Front support wheel of a robotic mower; it swivels freely and rolls on lawn and paving.

Datum: the axle's line and the wheel's middle plane.
- Two 608 bearings, 8 x 22 x 7 mm, with outer faces 15 mm each side of the middle plane. The wheel holds them by their outer rings.
- Between their inner rings lies a loose tube, 11.5 mm outside and 16 mm long. The axle is later pushed through by hand, so the tube must stay in line until then.
- The ground is 40 mm below the axle.
- The fork leaves at least 35.6 mm between its legs, and its crown is 46 mm above the axle.
- Load 25 N, knocks of 100 N; 0.4 m/s.
- Wet grass, sand, sun.

Needed: 40,000 a year, two for each machine.

Both sides of the wheel carry the same bearing, so I make it symmetrical about its middle plane and part the mould there. Each half then draws its own seat. The material is PP-GF30, which keeps the bearing seats to size in the wet.

The wheel is 80 mm across and 30 mm wide, with a crowned tread that turns on the spot without digging its edges in. A 3 mm web joins tread and hub. Six ribs of 1.8 mm on each side stiffen it against side knocks, where a solid wheel would be heavy and would sink at the surface.

The bearing seats are 21.92 mm, a light press for the 22 mm rings, and each ends at a shoulder 8 mm from the middle. Between them a thin web narrows the bore to 12.1 mm. It holds the 11.5 mm tube in line until the axle arrives, yet doesn't touch it once the tube stands still and the wheel turns.

I choose PP-GF30 because it takes up almost no water, so the seats keep their press. PA6 is tougher, but it grows by about 0.6% from the moisture of ordinary air, which is 0.13 mm on 22 mm against a press of 0.08 mm, and by more in wet grass. The rings would then creep and sand would wear the seats. PP-GF30 wears faster on paving than PA6, which is the price. It has to be a black grade stabilised against sunlight, since plain PP turns brittle outdoors.

The part in CadQuery (millimetres):

```python
"""Caster wheel, in PP-GF30: PA6 would swell and let go of the bearings."""

import cadquery as cq

PRESS = 0.08  # interference of what is pressed into a moulding
CASTER_R = 40
CASTER_W = 30

DISTANCE_TUBE = (8.2, 11.5, CASTER_W - 14)

w, r, seat = CASTER_W / 2, CASTER_R, (22 - PRESS) / 2
guide = DISTANCE_TUBE[1] / 2 + 0.3  # a web keeps the tube in line until the axle is in
half = [
    (guide, 0),
    (guide + 0.4, 1),
    (9.8, 1.1),
    (10, w - 7),
    (seat, w - 7),
    (seat, w - 0.5),
    (11.5, w),
    (13.2, w),
    (13.5, 1.5),
    (r - 3.8, 1.5),
    (r - 3.6, w),
    (r - 1.6, w),
    (r - 0.4, w / 2),
    (r, 0),
]
profile = cq.Sketch().polygon(half + half[:1])
for x, z, radius in ((9.8, 1.1, 1), (r - 1.6, w, 1), (r - 0.4, w / 2, 40)):
    profile = profile.reset().vertices(cq.selectors.NearestToPointSelector((x, z, 0))).fillet(radius)
profile = profile.reset()

ribs = (
    cq.Workplane("XY", origin=(0, 0, 1))
    .polarArray(25, 0, 360, 6)
    .rect(25, 1.8)
    .extrude(w - 4, taper=1)
)
wheel = (
    cq.Workplane("XZ")
    .placeSketch(profile)
    .revolve(360, (0, 0, 0), (0, 1, 0))
    .union(ribs)
    .mirror("XY", union=True)
)

result = wheel
```
